Please design the lid of a pool cleaner. It is the face of the product, lives in sun and chlorinated water, and comes off without tools. Datum: wheel axis, y rearward, z up, x from the middle.

It meets the chassis at z 0, which is 174 wide and runs to y ±77; the tyres start at x ±90. The chassis's rear wall (y 73.7 to 76.2) has two windows, 15.2 wide at x ±55, with their upper edge at z −7. The inside of its nose wall is at y −74.6 where you meet it. A hose neck 50 across comes through at x −16, y −12.5, z 61, leaning 10° forward. The turbine cover under it has its roof at z 43.6 and side walls at x −44 and 12. A 40 N hose pull lifts it against your part.

In front, a 2.6 mm thick latch strap lies nearly flush. Its hook, 8 wide, drops in at y −63, z 29, to 5 mm below your surface. Two foam floats, 28 × 64, sit inside at x ±61. We build 30,000 a year.

ASA keeps its colour and toughness in the sun, and a mould with a polished cavity gives the outside its finish. The wall is 2.4 mm. Over a level inside the raised bands would be up to 3.8 mm thick and would sink on the polished face, so the inside follows them at 2.4 mm, and the float pegs and the walls of the latch's bed reach up to it. The wall stays thicker where the latch's bed joins it, and is about 6 mm at the roots of the rear hooks, where a sink may show.

The hose pull splits between front and rear. Two 14 mm wide hooks reach through the rear windows with 0.5 mm of play and take about 16 N together; one slide frees them in the mould. The neck stands 16 mm off the middle and the latch holds only in the middle, so they share unevenly: 8 ± 40 × 16 / 110, or about 14 N at x −55 and 2 N at x 55. 14 N bends the 2.2 mm thick hook to about 5 MPa, which ASA bears easily. Two ribs inside bear on the turbine cover's side walls, so the pull goes straight into the lid. At the nose two locating ribs drop 3 mm inside the chassis. They stop the lid sliding forward off its hooks until its front is lifted.

The latch lies in a bed sunk 2.3 mm. It hooks into a thumb dent of 10 mm radius, where a finger can also get behind it. A 28° ramp on the dent's edge springs the hook over and leaves a 1 mm catch. A raised collar surrounds the neck's oval opening. Four pegs hold the floats, and a scoop at the rear gives a grip.

The part in build123d (millimetres):

```python
"""Top cover."""

from functools import cache
from math import cos, radians, sin, tan
from build123d import *

WALL = 2.4
RIB = 2.0
DRAFT = 0.7  # degrees
CORNER, TIGHT_CORNER = WALL / 2, WALL / 4  # inside corners: between walls; at ribs, or where a neighbour runs close
PLAY = 0.15  # only picks out the corners of the rear hooks that are rounded
GAP = 0.3  # between pieces that pass each other
BODY_HALF = 87
BODY_LONG = 77  # from the wheel axis to nose and tail
FLANGE_R = 77.5
RIM_ROUND = 0.9
BARREL = [(-BODY_LONG, 0), (-73.5, 14), (-63, 29), (-54, 37.5), (-38.5, 47.5), (-15, 56.5), (8, 59.5), (35, 54.5), (60, 37.5), (73, 17.5), (BODY_LONG, 0)]
FLARE = [(84.5, 1), (80, 0.9), (76, 0.67), (73, 0.37), (70.5, 0.12), (66, 0)]  # x, share of the rise to the flange
BAND_HALF = [17, 21.5, 28.5, 39, 50.5, 58, 61.5, 62.5]  # every 10 degrees up from the nose, then even
BAND_HIGH, BAND_SLOPE = 1.4, 2
VALLEY = [(0, -54.5), (14, -53.5), (32, -49), (44, -40.5), (49, -27), (50, -7)]  # x, y between the bands
COLLAR, HOLE = (-10.5, 32, 37.5), (-12.5, 26.3, 30)  # ovals: y of the middle, half width, half length
COLLAR_HIGH, COLLAR_BLEND = 4.2, 1.6
THUMB_R, THUMB_Y, THUMB_Z = 10, -61.5, 35
SCOOP_R, SCOOP_Y, SCOOP_Z = 24, 70, 32  # at the rear
TAB_X, TAB_WIDTH, TAB_Y, TAB_THICK = 55, 14, 73.6, 2.2  # at the rear
TAB_CATCH_Z, TAB_HOOK, TAB_PLAY = -7, 3.6, 0.5
LOCATOR_X, LOCATOR_DEEP = 45, 3
FLOAT_X = 61
FLOAT_PEG_R, FLOAT_PEG_YS, FLOAT_PEG_Z = 1.8, (-28, 6), 36
LATCH_SUNK = 2.3
LATCH_SWING = 23  # degrees below level at which its sides leave the cover
LATCH_SIDE = [(19, -14), (18.2, 10), (17.6, 31), (18.6, 39), (21.5, 45.5), (27, 52), (36, 59)]  # half width, height
LATCH_HORN, LATCH_SHOULDER, LATCH_TOP_Y = (21, -54.6), (27.3, -63.5), -59.3
LATCH_HOOK_HALF = 4
CATCH_SLOPE = 49
CATCH_RAMP, CATCH_RAMP_DEEP = 28, 1.7  # degrees, mm
TURBINE_X = -16  # turbine and swivel stand right of the middle
PAN = 2.2
CHAMBER_FRONT = -46.5
CHAMBER_HALF = 27
CHAMBER_WALL = 2.6
HOOD_R = 41
CATCH = Plane((0, *BARREL[2]), x_dir=(1, 0, 0), z_dir=(0, -sin(radians(CATCH_SLOPE)), cos(radians(CATCH_SLOPE))))
SIDES = (1, -1)


def lean(length, draft=DRAFT):
    """What a drafted face gives way over that length."""
    return abs(length) * tan(radians(draft))


def polar(r, angle):
    return r * cos(radians(angle)), r * sin(radians(angle))


def about(middle, half):
    return middle - half, middle + half


def block(xs, ys, zs, draft=DRAFT):
    """A box that is true to size at zs[0] and narrows toward zs[1]; a negative draft widens it."""
    (x0, x1), (y0, y1), high = sorted(xs), sorted(ys), zs[1] - zs[0]
    give, up = lean(high, draft), 1 if high > 0 else -1
    base = Plane((x0, y1 if up > 0 else y0, zs[0]), x_dir=(1, 0, 0), z_dir=(0, -up, 0))
    return Solid.make_wedge(x1 - x0, abs(high), y1 - y0, give, give, x1 - x0 - give, y1 - y0 - give, base)


def peg(r, start, end, draft=DRAFT):
    """A round of radius r at start that narrows toward end."""
    way = Vector(end) - Vector(start)
    base = Plane(start, z_dir=way)
    if not draft:
        return Solid.make_cylinder(r, way.length, base)
    return Solid.make_cone(r, r - lean(way.length, draft), way.length, base)


def post(r, zs, x=0, y=0, draft=DRAFT):
    return peg(r, (x, y, zs[0]), (x, y, zs[1]), draft)


def outline(*points):
    return Face(Wire.make_polygon(points))


def across(section, xs):
    """A section in y, z, drawn along x."""
    return Solid.extrude(Plane.YZ.offset(xs[0]) * section.face(), (xs[1] - xs[0], 0, 0))


def tapered(lower, upper):
    """A ruled solid between two like outlines."""
    return Solid.make_loft([lower.face().outer_wire(), upper.face().outer_wire()], ruled=True)


def corners(part, way=-1, longer=0):
    """The sharp inside (-1) or outside (1) edges of a solid."""
    sides = {}
    for face in part.faces():
        for edge in face.edges():
            if edge.length > longer:
                sides.setdefault(edge, []).append((face.normal_at(edge @ 0.5), edge % 0.5))
    return ShapeList(edge for edge, ((normal, along), *other) in sides.items() if other and way * normal.cross(other[0][0]).dot(along) > 0.5)


def pocket(room, mouth, r=CORNER):
    """A room with its corners rounded. It is open at the face that lies furthest toward mouth."""
    with BuildPart() as rounded:
        add(room)
        rim = rounded.faces().sort_by(Axis((0, 0, 0), mouth))[-1].edges()
        fillet([edge for edge in corners(rounded.part, 1) if edge not in rim], r)
    return rounded.part


@cache
def barrel_line():
    return Edge.make_spline(BARREL, tangents=[Vector(0.03, 1), Vector(0.03, -1)], scale=False)


def barrel_points(lift, count=24):
    line = barrel_line()
    return [line @ (k / count) + (line % (k / count)).rotate(Axis.Z, 90) * lift for k in range(count + 1)]


def barrel(lift, half=BODY_HALF + 5):
    """All under the cover's barrel, lifted by lift."""
    points = barrel_points(lift)
    with BuildSketch() as section:
        with BuildLine():
            top = Spline(points)
            Polyline(top @ 1, (points[-1].X, -3), (points[0].X, -3), top @ 0)
        make_face()
    return across(section.sketch, about(0, half))


def cover_section(step):
    """The cover's wall in a plane through the wheel axis: flanges, flares, barrel and raised band. With it comes the room that hollows the band from inside."""
    angle = 10 * step
    way = Vector(polar(1, 180 - angle))
    r = BODY_LONG if angle in (0, 180) else barrel_line().find_intersection_points(Axis((0, 0, 0), way))[0].length
    rise, band = FLANGE_R - r, BAND_HALF[min(step, len(BAND_HALF) - 1)]
    high = min(BAND_HIGH, FLANGE_R - BODY_LONG + min(angle, 180 - angle) / 30)
    end = BODY_HALF - lean(FLANGE_R * way.Y)
    steep = rise / (FLANGE_R - 60)
    outer = [(x, r + rise * share) for x, share in FLARE]
    inner = [(x + steep * WALL * 2.6 * share * (1 - share) + steep * (1 - share), y - WALL * (1 - steep * 1.6 * share * (1 - share))) for (x, y), (_, share) in zip(outer, FLARE)]
    plane = Plane(x_dir=(1, 0, 0), origin=(0, 0, 0), z_dir=Vector(1, 0, 0).cross(Vector(0, way.X, way.Y)))
    level = [(-1, 0), (-1, 0)]
    with BuildLine() as wall:
        Line((0, r + high), (band - BAND_SLOPE / 2, r + high))
        Bezier((band - BAND_SLOPE / 2, r + high), (band, r + high), (band, r), (band + BAND_SLOPE / 2, r))
        Line((band + BAND_SLOPE / 2, r), outer[-1])
        Spline(outer, tangents=level)
        Line(outer[0], (end - RIM_ROUND, FLANGE_R))
        rim = RadiusArc((end - RIM_ROUND, FLANGE_R), (end, FLANGE_R - RIM_ROUND), RIM_ROUND)
        Polyline(rim @ 1, (end, FLANGE_R - WALL), inner[0])
        Spline(inner, tangents=level)
        Line(inner[-1], (0, r - WALL))
        mirror(about=Plane.YZ)
    room = [(side * (band - up * BAND_SLOPE), r - WALL + up * high) for side, up in ((-1, -1), (1, -1), (1, 1), (-1, 1))]
    return plane * Wire(wall.edges()), plane * Wire.make_polygon(room)


def valley_plug():
    """All under the valley between the bands, and so much wider that the step up to them keeps its wall."""
    half, ends = VALLEY[-1][0], []
    for z in (-2, 60):
        grow = WALL - lean(60 - z)
        edge = [(x * (1 + grow / half), y - grow / 2) for x, y in VALLEY]
        with BuildSketch() as plan:
            with BuildLine():
                front = Spline([(-x, y) for x, y in edge[:0:-1]] + edge, tangents=[(0, -1), (0, 1)])
                Polyline(front @ 1, (half + grow, 90), (-half - grow, 90), front @ 0)
            make_face()
        ends.append(Pos(0, 0, z) * plan.sketch.face())
    return tapered(*ends)


def latch_sides(grow):
    """The latch's width, drawn out along the way that it swings."""
    y, z = polar(1, LATCH_SWING)
    plane = Plane((0, -100 * y, -100 * z), x_dir=(1, 0, 0), z_dir=(0, -y, -z))
    with BuildPart() as prism:
        with BuildSketch(plane):
            with BuildLine():
                right, left = [Spline([(side * (w + grow), v - grow / 2) for w, v in LATCH_SIDE]) for side in SIDES]
                Line(right @ 0, left @ 0)
                Line(right @ 1, left @ 1)
            make_face()
        extrude(amount=-85)
    return prism.part


def latch_horns(grow):
    """The latch's upper end in plan: two horns, with a hollow between them."""
    (hx, hy), (sx, sy) = LATCH_HORN, LATCH_SHOULDER
    hx, hy, sx = hx + grow / 2, hy + grow, sx + 1.2 * grow
    with BuildPart() as prism:
        with BuildSketch(Plane.XY.offset(-3)) as plan:
            with BuildLine():
                top = ThreePointArc((hx, hy), (0, LATCH_TOP_Y + grow), (-hx, hy))
                Polyline(top @ 1, (-2 * sx + hx, 2 * sy - hy), (-2 * sx + hx, -85), (2 * sx - hx, -85), (2 * sx - hx, 2 * sy - hy), top @ 0)
            make_face()
            fillet(plan.vertices().group_by(Axis.Y)[-1], 1 + grow)
        extrude(amount=55)
    return prism.part


def bowl(r, y, z, corner):
    """A dent that opens upward, its floor at z."""
    with BuildPart() as dent:
        add(post(r, (z, z + 30), 0, y, -2))
        fillet(dent.edges().sort_by(Axis.Z)[0], corner)
    return dent.part


def oval(sizes, grow, zs, draft):
    """An upright oval round the swivel."""
    y, wide, long = sizes
    ends = []
    for z in zs:
        more = grow - lean(z - zs[0], draft)
        ends.append(Pos(TURBINE_X, y, z) * Rot(0, 0, 90) * Face(Wire.make_ellipse(long + more, wide + more)))
    return tapered(*ends)


@cache
def make_top_cover():
    mid_wall, outside = barrel(-WALL / 4, 50), barrel(0.05, 55)  # mid_wall lies within the wall under the bands too
    thumb_z = THUMB_Z - THUMB_R
    with BuildPart() as valley:
        with BuildSketch(Plane.XY.offset(-2)):
            with BuildLine():
                front = Spline([(-x, y) for x, y in VALLEY[:0:-1]] + VALLEY, tangents=[(0, -1), (0, 1)])
                Polyline(front @ 1, (VALLEY[-1][0], 90), (-VALLEY[-1][0], 90), front @ 0)
            make_face()
            with Locations((0, THUMB_Y)):
                Circle(THUMB_R + WALL, mode=Mode.SUBTRACT)
        extrude(amount=70)
        add(outside, mode=Mode.SUBTRACT)
    with BuildPart() as collar:
        add(oval(COLLAR, 0.5, (35, 70), 3) & barrel(COLLAR_HIGH))
        fillet(collar.faces().sort_by(Axis.Z)[-1].edges(), 1.6)
        add(barrel(-WALL / 2), mode=Mode.SUBTRACT)
    with BuildPart() as cover:
        sections = [cover_section(step) for step in range(19)]
        add(Solid.make_loft([wall for wall, _ in sections]))
        add(valley.part, mode=Mode.SUBTRACT)
        # Collar round the swivel
        add(collar.part)
        fillet(cover.edges(Select.NEW), COLLAR_BLEND)
        add(pocket(oval(COLLAR, -RIB, (35, 70), 3) & barrel(COLLAR_HIGH - WALL), (0, 0, -1)), mode=Mode.SUBTRACT)
        add(oval(HOLE, -GAP, (35, 70), -DRAFT), mode=Mode.SUBTRACT)
        # The inside follows the bands, from the latch's bed to the tail
        bands, plug = Solid.make_loft([room for _, room in sections]), valley_plug()
        for side in SIDES:
            beside = block((side * (LATCH_HORN[0] + GAP + PAN), side * FLANGE_R), (LATCH_SHOULDER[1], 90), (-5, 65))
            add((bands & beside) - plug, mode=Mode.SUBTRACT)
        # Bed of the latch, with the thumb dent that it hooks into
        add(((latch_sides(GAP + PAN) & latch_horns(GAP + PAN)) & mid_wall) - barrel(-LATCH_SUNK - PAN) - block((-50, 50), (-90, 0), (-5, 0), 0))
        add(bowl(THUMB_R + PAN, THUMB_Y, thumb_z - PAN, THUMB_R + PAN - 2) & mid_wall)
        add((latch_sides(GAP + 0.1) & latch_horns(GAP + 0.1)) - barrel(-LATCH_SUNK), mode=Mode.SUBTRACT)
        add(bowl(THUMB_R, THUMB_Y, thumb_z, THUMB_R - 2) & (CATCH * block((-20, 20), (0, 60), (-30, 40), 0)), mode=Mode.SUBTRACT)
        # A ramp on the dent's edge springs the latch's hook over it
        run = CATCH_RAMP_DEEP / tan(radians(CATCH_RAMP))
        ramp = outline((-2 * run, CATCH_RAMP_DEEP - LATCH_SUNK), (run / 4, -1.25 * CATCH_RAMP_DEEP - LATCH_SUNK), (run / 4, CATCH_RAMP_DEEP - LATCH_SUNK))
        add(CATCH * across(ramp, about(0, LATCH_HOOK_HALF + 2 * GAP)), mode=Mode.SUBTRACT)
        # Finger scoop at the rear
        add(bowl(SCOOP_R + PAN, SCOOP_Y, SCOOP_Z - PAN, 4 + PAN) & mid_wall)
        fillet([edge for edge in corners(cover.part) if (edge.center() - (0, SCOOP_Y, SCOOP_Z)).length < SCOOP_R + WALL + GAP], CORNER)
        add(bowl(SCOOP_R, SCOOP_Y, SCOOP_Z, 4), mode=Mode.SUBTRACT)
        # Two hooks reach through the chassis's tail; the cover comes off them by sliding forward
        hook, tip = TAB_CATCH_Z - TAB_PLAY, TAB_Y + TAB_HOOK
        tab = outline(
            (TAB_Y - TAB_THICK, hook - WALL - GAP), (tip - 1, hook - WALL - GAP), (tip, hook - WALL + 1), (tip, hook - lean(TAB_HOOK)),
            (TAB_Y, hook), (TAB_Y, 0), (TAB_Y + 2, 0), (TAB_Y + 1, 10), (TAB_Y - TAB_THICK - lean(30), 20),
        )
        tab = tab.fillet_2d(TIGHT_CORNER, tab.vertices().filter_by_position(Axis.X, TAB_Y - PLAY, TAB_Y + PLAY))
        nose = WALL + 0.1 - BODY_LONG
        locator = outline((nose + 2, -LOCATOR_DEEP), (nose + 0.5, -LOCATOR_DEEP), (nose, 0), (nose - 1, 0), (nose + 1, 11), (nose + 2.3, 13))
        for side in SIDES:
            add(across(locator, about(side * LOCATOR_X, RIB)) & block(about(side * LOCATOR_X, RIB / 2), (-90, -60), (15, -15)))
            add(across(tab, about(side * TAB_X, TAB_WIDTH)) & block(about(side * TAB_X, TAB_WIDTH / 2), (60, 90), (21, -15)))
            add([post(FLOAT_PEG_R, (FLOAT_PEG_Z, FLANGE_R), side * FLOAT_X, y, -DRAFT) & barrel(-WALL / 4) for y in FLOAT_PEG_YS])
            # A rib on each side holds the turbine cover down
            rib = block(about(TURBINE_X + side * (CHAMBER_HALF + 1.1), 1.1), about(CHAMBER_FRONT + HOOD_R, 7), (HOOD_R + CHAMBER_WALL + 0.05, 65), -DRAFT)
            add(rib & barrel(COLLAR_HIGH - WALL + 0.5, 50) - oval(HOLE, GAP, (35, 70), 0))
    return cover.part


result = make_top_cover()
```
